A carriage runs over a fixed sheet cover, and its motor coils hang beneath that cover. This part joins the two. Datum: carriage centre x = y = 0; z from the base's underside.

- The carriage offers faces at z = 62.5 from |x| = 62.2 to 76, with holes for M5 screws at x = ±70, y = ±52.5 and ±131.
- The coil bar hangs at x = -45.5, 17 mm wide, its top at z = 52.5, with M4 threads at y = ±50 and ±110.
- The cover's edges reach |x| = 59.6 and z = 60; its flat underside is at z = 64.1.
- Below: a steel plate at z = 46, with screw heads to z = 51 along x = 48.
- Channel walls at |x| = 76. Keep |x| > 43, |y| < 34 open for a sensor and a cable.
- Shock absorbers, 14 mm thick, lie at x = 0, z = 54. They must be met at y = ±73.5 and push with 2.8 kN. Each gives by a stroke of 14 mm, which brings the end plate that holds it to |y| = 139.5.

The bridge must pass under the cover's edges and over the screw heads, between z = 51 and 60. A web 5 mm thick at z = 52.5 to 57.5 does so. Side posts 12 mm wide rise from it to the carriage at z = 62.5, outside the cover's edges.

It is milled in one piece from 6061-T6 plate and anodised, so no joint lies between its strikers and the screws into the carriage. Two strikers, 24 mm wide and 14 mm high, take the whole face of each absorber. Notches 44 mm wide let the absorbers reach in to them, which allows a bridge 274 mm long.

The shock crosses the web to the posts. Counting only its narrowest strip, 37.5 mm deep over a 126 mm span, 2,800 x 126 / 4 = 88 N·m gives 75 MPa.

At mid length the web narrows to 72 mm and the posts stop, which leaves the room for sensor and cable. Eight M5 threads go through the posts, and four 4.5 mm holes take the coil bar's screws.

CAD program (OpenSCAD, mm):

```openscad
// Bridge. Its z = 0 is the web's underside, 52.5 above the base's underside; x and y are the carriage's.

$fn = 96;

STOP = 127.5;
BASE_L = 562;
BUMPER_L = 80;
BUMPER_Z = 54;
POST_Z = 62.5;
BRIDGE_SCREWS = [for (sx = [-1, 1], sy = [-1, 1], y = [52.5, 131]) [sx * 70, sy * y]];
POCKET_R = 7;
BAR_X = -45.5;
BAR_SCREW_Y = [-110, -50, 50, 110];
BRIDGE_L = 274;  // 2.5 off the end plate at full stroke
BRIDGE_W = 150;
BRIDGE_Z = 52.5;
BRIDGE_WEB = 5;
BRIDGE_POST = 12;
BRIDGE_WAIST = 72;
STRIKER_Y = BASE_L / 2 - BUMPER_L - STOP;
STRIKER_W = 24;
STRIKER_L = 12;
STRIKER_H = 14;
STRIKER_NOTCH = 44;
POST_THREAD = 5;  // M5
BAR_CLEAR = 4.5;  // M4
BRIDGE_H = POST_Z - BRIDGE_Z;
eps = 0.01;

module rounded_rectangle(width, length, r) {
    offset(r = r) square([width - 2 * r, length - 2 * r], center = true);
}

module outline() {
    difference() {
        square([BRIDGE_W, BRIDGE_L], center = true);
        for (sx = [-1, 1])
            translate([sx * BRIDGE_WAIST, 0])
                rounded_rectangle(BRIDGE_WAIST, BRIDGE_WAIST, POCKET_R);
        for (sy = [-1, 1])
            translate([0, sy * (STRIKER_Y + BUMPER_L / 2)])
                rounded_rectangle(STRIKER_NOTCH, BUMPER_L, POCKET_R);
    }
}

module bar_screws() {
    for (y = BAR_SCREW_Y)
        translate([BAR_X, y, -eps])
            cylinder(d = BAR_CLEAR, h = BRIDGE_WEB + 2 * eps);
}

module post_threads() {
    for (p = BRIDGE_SCREWS)
        translate([p[0], p[1], -eps])
            cylinder(d = POST_THREAD, h = BRIDGE_H + 2 * eps);
}

module bridge() {
    difference() {
        union() {
            difference() {
                linear_extrude(BRIDGE_H) outline();
                translate([0, 0, BRIDGE_WEB + BRIDGE_H / 2])
                    cube([BRIDGE_W - 2 * BRIDGE_POST, BRIDGE_L + 2 * eps, BRIDGE_H], center = true);
            }
            // takes the bumper's whole face
            for (sy = [-1, 1])
                translate([0, sy * (STRIKER_Y - STRIKER_L / 2), BUMPER_Z - BRIDGE_Z])
                    cube([STRIKER_W, STRIKER_L, STRIKER_H], center = true);
        }
        bar_screws();
        post_threads();
    }
}

bridge();
```
